This is the fixed inner part of a folding drone arm, between the body's clamp and the fold hinge. All stations are distances from the body's centre.
- Clamp: 40.1 mm bore, from 70 to 120 mm. An M5 screw enters the tube from above at 82 mm to set its angle.
- A rubber seal with a 39 mm bore grips the tube near 152 mm.
- Hinge socket: ribs on a 40.2 mm circle from 260 mm to a stop at 310 mm. The joint is bonded, with 3.2 mm rivets at 269 and 298 mm, on top, below and at both sides.
- Two 5.3 mm wires and a 3 mm cable run inside. A rubber bung, pressed into the bore from 74 to 79 mm, holds them clear of the tube's inner edge.
- The rotor lifts with up to 260 N at 700 mm.
- Outdoors, with spray chemicals. 8,000 a year.

Bending decides this piece. It peaks at the clamp's mouth: 260 N x 580 mm = 151 N m.

The neighbours fix 40 mm outside. A 1.5 mm wall gives a section modulus of 1,683 mm³ and 90 MPa there, against 276 MPa yield for 6061-T6. At the first rivets the moment is 112 N m; with the top and bottom holes taken out the stress is 75 MPa, less than at the clamp's mouth. But the edges of these holes see about three times the plain wall's 67 MPa, or 200 MPa. That is still under yield, yet it makes them the weak spot in fatigue.

The tube is sawn to 240 mm, which takes it from the clamp's inner end to the hinge's stop. It is drilled in a jig, so the locating hole and the rivets agree in angle, and then anodised black.

The locating hole is 5.2 mm and goes through the upper wall only. The eight rivet holes are 3.3 mm. They are run through together with the hinge's once the two are bonded, as 0.1 mm of play is too little to count on all eight lining up. The 37 mm bore leaves ample room for the leads.

CAD program (CadQuery, mm):

```python
"""Inner tube. x runs outward along the arm and z up; x = 0 lies 320 mm from the body's centre."""

import cadquery as cq

TUBE_D, TUBE_BORE = 40, 37  # the outside fits the body's clamp and the hinge socket
ROOT_R = 70
PIVOT_R = 320
PIN_R = 82
PIN_HOLE = 5.2
TUBE_STOP = -10
SOCKET_RIVET_XS = (-51, -22)
RIVET_HOLE = 3.3

tube = (
    cq.Workplane("YZ", origin=(ROOT_R - PIVOT_R, 0, 0))
    .circle(TUBE_D / 2)
    .circle(TUBE_BORE / 2)
    .extrude(TUBE_STOP - (ROOT_R - PIVOT_R))
)
tube = tube.cut(
    cq.Workplane("XY", origin=(PIN_R - PIVOT_R, 0, 0)).circle(PIN_HOLE / 2).extrude(TUBE_D)
)
for plane in ("XY", "XZ"):
    tube = tube.cut(
        cq.Workplane(plane)
        .pushPoints([(x, 0) for x in SOCKET_RIVET_XS])
        .circle(RIVET_HOLE / 2)
        .extrude(TUBE_D, both=True)
    )

result = tube
```
